The job is the surround that holds a toy robot's dark visor and closes the front of its head. Measure heights from the bottom of the head, and depth forward from the flat seam with the hood.

The hood's rim is 64 high, 63 wide at the bottom and 72 wide from 29 up. It has sockets 4.45 across and 1 deep, with 2.6 holes behind them, at ±22.5 and 7.5 up. It also has 2.2 holes, 3 deep, at ±33 and 49 up.

The visor starts 12.5 up, 55 wide, widens to 60.6 at 34 and runs on to the very top of the head. A flange 1.2 wide surrounds it, cut away in 4.4 circles about ±33 and 49 up. At mid-width the visor's front is 20 deep at the bottom and 18.8 at 50 up, then curves back to the seam; the bow's radius is 210. The flange's front lies 0.9 behind the visor's. Pins behind the visor keep it from dropping back.

Stay within 58 of the head's turning axis, 27 behind the seam. This is the most looked-at surface of the toy; 100,000 a year.

Because the visor runs to the top of the head, the frame is a U: a chin and two cheeks, open above. It is white ABS with 1.6 mm walls, moulded with the seam as its parting edge.

The front follows the visor's bow, about 21 mm from the seam at the chin. The opening leaves 0.15 mm round the visor and covers about 1 mm of its flange. The pins behind keep the flange within a few tenths of the frame, so it needs no glue that could smear. The visor's face ends up 0.8 mm below the frame.

Two posts in the chin, with 1.9 mm pilot holes and 4.2 mm spigots, take screws from the hood's side. The open cheeks would spread, so each has a 2.05 mm peg, 2.7 long with a lead-in, for the hood's upper holes. The chin carries a small mark sunk 0.6 mm.

The part in build123d (millimetres):

```python
"""Face frame. The bottom of the head is at y = 316, and z runs forward from the seam."""

import functools
import math
from collections import namedtuple
from build123d import *

WALL = 1.6
DRAFT = 0.6
SKIN_DRAFT = 2
PILOT, PILOT_DEPTH, SCREW_HOLE = 1.9, 11, 2.6
POST, WELL_POST, WELL, SPIGOT, SPIGOT_L, SEAT = 4.7, 7.4, 5, 4.2, 1, 2.6
PLAY, SNUG = 0.25, 0.15  # play of the hood's sockets round the spigots, and of its upper holes round the pegs
FACE = [(31.5, 316, 5), (36, 345, 120), (36, 380, 5)]
FACE_CROWN, FACE_HIGH, FACE_BOW = [(28, 319), (32, 345), (32, 366)], ((320, 21.2), (366, 19.7)), 210
VISOR = [(27.5, 328.5, 8), (30.3, 350, 100), (30.3, 390, 0)]
CHIN_MARK = (-6, 6, 320, 324.5, 2)
FACE_SCREWS = [(-22.5, 323.5), (22.5, 323.5)]
FACE_PEGS = [(-33, 365), (33, 365)]


def lean(height, degrees=DRAFT):
    return abs(height) * math.tan(math.radians(degrees))


def box(x0, x1, y0, y1, r=0):
    return [(x0, y0, r), (x1, y0, r), (x1, y1, r), (x0, y1, r)]


def both(half):
    """A symmetric outline from its half at +x."""
    return [*half, *((-x, y, r) for x, y, r in reversed(half) if x)]


def turns(corners):
    """For each corner: its point, the ways in and out, and the angle it turns by, positive where the outline is convex."""
    points = [Vector(c[0], c[1]) for c in corners]
    hand = math.copysign(1, sum(p.cross(q).Z for p, q in zip(points, points[1:] + points[:1])))
    for k, p in enumerate(points):
        into, out = (p - points[k - 1]).normalized(), (points[(k + 1) % len(points)] - p).normalized()
        yield p, into, out, hand * math.atan2(into.cross(out).Z, into.dot(out)), hand


def inset(corners, by):
    moved = []
    for corner, (p, into, out, angle, hand) in zip(corners, turns(corners)):
        p += Vector(0, 0, hand).cross(into + out) * (by / (1 + into.dot(out)))
        r = corner[2] if len(corner) > 2 else 0
        moved.append((p.X, p.Y, r and max(r - math.copysign(1, angle) * by, 0.2)))
    return moved


def shares(corners):
    """The share of the side before and of the side after that each corner's radius takes."""
    sides = [math.dist(c[:2], d[:2]) for c, d in zip(corners, corners[1:] + corners[:1])]
    wants = [c[2] * math.tan(abs(turn[3]) / 2) for c, turn in zip(corners, turns(corners))]
    fits = [min(1, 0.96 * side / (a + b + 1e-9)) for side, a, b in zip(sides, wants, wants[1:] + wants[:1])]
    takes = [want * min(fits[k - 1], fits[k]) for k, want in enumerate(wants)]
    return [(take / sides[k - 1], take / sides[k]) for k, take in enumerate(takes)]


def outline(corners, z=0):
    points, edges, ends = [Vector(c[0], c[1], z) for c in corners], [], []
    for k, (before, after) in enumerate(shares(corners)):
        p = points[k]
        ends.append((p + (points[k - 1] - p) * before, p + (points[(k + 1) % len(points)] - p) * after))
    for k, (start, end) in enumerate(ends):
        if (end - start).length > 1e-6:
            edges.append(Edge.make_tangent_arc(start, points[k] - start, end))
        edges.append(Edge.make_line(end, ends[(k + 1) % len(ends)][0]))
    return Wire(edges)


def taper(first, z0, last, z1):
    return Solid.make_loft([outline(first, z0), outline(last, z1)], ruled=True)


def slab(corners, z0, z1, draft=DRAFT):
    """A prism that has these corners at z0 and narrows toward z1; a negative draft widens it."""
    return taper(corners, z0, inset(corners, lean(z1 - z0, draft)), z1) if draft else Solid.extrude(Face(outline(corners, z0)), (0, 0, z1 - z0))


def peg(at, d, z0, z1, draft=DRAFT):
    """A round pin of diameter d at z0 that narrows toward z1; a negative draft widens it."""
    plane = Plane((at[0], at[1], z0), x_dir=(0.8, 0.6, 0), z_dir=(0, 0, z1 - z0))
    return Solid.make_cone(d / 2, d / 2 - lean(z1 - z0, draft), abs(z1 - z0), plane) if draft else Solid.make_cylinder(d / 2, abs(z1 - z0), plane)


def guide_peg(at, d, z0, z1, lead=0.4):
    """A straight pin with a lead-in at z1."""
    end = z1 - math.copysign(lead, z1 - z0)
    return peg(at, d, z0, end, 0) + peg(at, d, end, z1, 30)


def rod(start, end, d, end_d=None):
    """A cylinder or cone that lies along the parting, its seam turned down."""
    way = Vector(end) - Vector(start)
    plane = Plane(start, x_dir=(0, 0, -1), z_dir=way)
    return Solid.make_cone(d / 2, end_d / 2, way.length, plane) if end_d else Solid.make_cylinder(d / 2, way.length, plane)


def skinned(sections, closed):
    """A smooth solid over control sections, each a chain of Bezier segments; every third section lies on the skin."""
    faces = [Face.make_bezier_surface([s[j] for s in sections[k:k + 4]]) for k in range(0, len(sections) - 1, 3) for j in range(len(sections[0]))]
    chords = [] if closed else [Edge.make_line(s[-1][-1], s[0][0]) for s in (sections[0], sections[-1])]
    for k, section in enumerate((sections[0], sections[-1])):
        faces.append(Face(Wire([*(Edge.make_bezier(*segment) for segment in section), *chords[k:k + 1]])))
    if not closed:
        rims = [Edge.make_bezier(*(s[end][end] for s in sections[k:k + 4])) for end in (0, -1) for k in range(0, len(sections) - 1, 3)]
        faces.append(Face(Wire([*rims, *chords])))
    return Solid(Shell(faces))


def ring_of(corners, parts, height):
    """The Bezier segments of a rounded outline, at the height that is given for each point."""
    points, segments = [Vector(c[0], c[1], height(c[0], c[1])) for c in corners], []
    for k, (p, (before, after)) in enumerate(zip(points, parts)):
        q = points[(k + 1) % len(points)]
        start, end = p + (points[k - 1] - p) * before, p + (q - p) * after
        segments += [[start, start + (p - start) * 0.6, end + (p - end) * 0.6, end], [end, q + (p - q) * parts[(k + 1) % len(points)][0]]]
    return segments


def pillow(base, crown, high, wall=0.0, full=0.6):
    """A half shell's body: it rises from the outline base and rounds over to the flat crown (an outline, or an inset of the base).
    high: the crown's height, or its heights at two places ((y, z), (y, z)). With wall: the room inside."""
    (y0, z0), (y1, z1) = high if isinstance(high, tuple) else ((0, high), (1, high))
    top = lambda x, y: z0 + (z1 - z0) * (y - y0) / (y1 - y0) - wall
    crown = inset(crown, wall * 0.2) if isinstance(crown, list) else inset(base, max(crown, wall + 0.8))
    base = inset(base, wall)
    parts, waist = shares(base), inset(base, lean(full * max(z0, z1), SKIN_DRAFT))
    edge = [(c[0] + (w[0] - c[0]) * full, c[1] + (w[1] - c[1]) * full) for c, w in zip(crown, waist)]
    levels = (base, lambda x, y: -0.5 * (wall > 0)), (waist, lambda x, y: full * top(x, y)), (edge, top), (crown, top)
    return skinned([ring_of(corners, parts, height) for corners, height in levels], True)


Form = namedtuple("Form", "body room openings wells studs", defaults=((), (), ()))


def posts(spots, wells, d=POST, z=0):
    """Screw posts of a shell: wide ones with wells for the heads, or slim ones with pilot holes."""
    return [peg(at, WELL_POST, z, 45, -DRAFT) if wells else peg(at, d, z, 45, -DRAFT) - peg(at, PILOT, z, z + PILOT_DEPTH) for at in spots]


def screw_features(spots, wells):
    """Openings, wells and studs of a shell's screws: each slim post's spigot locates in the wide post of the other half."""
    if wells:
        seats = [peg(at, SPIGOT + PLAY, -1, SPIGOT_L, 0) + peg(at, SCREW_HOLE, 0, SEAT, 0) for at in spots]
        return seats, [peg(at, WELL, SEAT, 45, -DRAFT) for at in spots], []
    return [], [], [peg(at, SPIGOT, 0, -SPIGOT_L, 8) - peg(at, PILOT, 0, -2, -8) for at in spots]


@functools.cache
def face_skin(wall=0.0):
    """The face is bowed from side to side."""
    ends = [Vector(0, y, face_height(0, y) - FACE_BOW) for y in (300, 390)]
    bow = rod(*ends, 2 * (FACE_BOW - wall - 0.2))
    return (pillow(both(FACE), both([(*c, 0) for c in FACE_CROWN]), FACE_HIGH, wall, 0.62) & bow).solid()


def face_height(x, y):
    (y0, z0), (y1, z1) = FACE_HIGH
    return z0 + (z1 - z0) * (y - y0) / (y1 - y0) - x * x / (2 * FACE_BOW)


def face_frame_form():
    spigots = screw_features(FACE_SCREWS, False)[2]
    with BuildPart() as body:
        add(face_skin())
    with BuildPart() as room:
        add(face_skin(WALL))
        add([*posts(FACE_SCREWS, False), *(peg(at, 3.6, 0, 25, -DRAFT) for at in FACE_PEGS)], mode=Mode.SUBTRACT)
    mark = slab(box(*CHIN_MARK), 12, 25, -1) - Pos(0, 0, -0.6) * face_skin()
    return Form(body.part, room.part, [slab(inset(both(VISOR), -0.15), -1, 25)], [mark], [*spigots, *(guide_peg(at, 2.2 - SNUG, 0, -2.7) for at in FACE_PEGS)])


form = face_frame_form()

with BuildPart() as piece:
    add(form.body)
    add(form.room, mode=Mode.SUBTRACT)
    for cuts in (form.openings, form.wells):
        if cuts:
            add(list(cuts), mode=Mode.SUBTRACT)
    if form.studs:
        add(list(form.studs))

result = piece.part
```
